Three bolts hold the aft cover of an entry probe, and a driver reaches them through holes in the cover's dome. After the bolts are tight, each hole must be closed against the heat of the wake.

The hole is 42 mm across and square to the dome. It runs straight through 9.1 mm of phenolic heat shield, 1 mm of silicone and a 0.8 mm metal shell, so there is no ledge to stand on. The dome's outer radius is 621 mm. The closure is fitted from outside as one of the last jobs, must lie about flush, and must hold at 250 g. Three are needed for the single probe.

With no ledge in the hole, the closure can only hang on its edge, so it is a plain disc bonded into the heat shield. It is 41.9 mm across, which leaves 0.05 mm all round for adhesive, and 8.5 mm thick, nearly as thick as the shield beside it.

The disc weighs about 16 g. At 250 g that is 39 N on roughly 1,000 mm² of bond, or 0.04 MPa.

Phenolic laminate chars much as its surroundings do. The disc is turned, with 0.5 mm chamfers that lead it in. Its outer face is flat: set flush at the centre, its edge stands only about 0.35 mm proud of the curve, which saves turning a sphere.

A 3 mm hole runs through the middle. Left open it would be a path for hot gas, so it has to be filled with silicone at fitting.

The part in build123d (millimetres):

```python
"""Access plug."""

from build123d import *

PLUG_D = 42
PLUG_THICK = 8.5
LEAD_IN = 0.5
GLUE = 0.05


def outline(*points):
    """A closed half section in the XZ plane. A point (r, z, radius) ends an arc, anticlockwise if the radius is positive."""
    with BuildSketch(Plane.XZ) as section:
        with BuildLine():
            for a, b in zip(points, points[1:] + points[:1]):
                if len(b) == 3:
                    RadiusArc(a[:2], b[:2], -b[2])
                else:
                    Line(a[:2], b)
        make_face()
    return section.sketch


def bush(outer, bore, length, lead_in=LEAD_IN):
    """The half section of a plain bush or, without a bore, of a pin, with its outer edges chamfered."""
    r = outer / 2
    return outline((bore / 2, 0), (r - lead_in, 0), (r, lead_in), (r, length - lead_in), (r - lead_in, length), (bore / 2, length))


with BuildPart() as plug:
    revolve(bush(PLUG_D - 2 * GLUE, 3, PLUG_THICK), Axis.Z)

result = plug.part
```
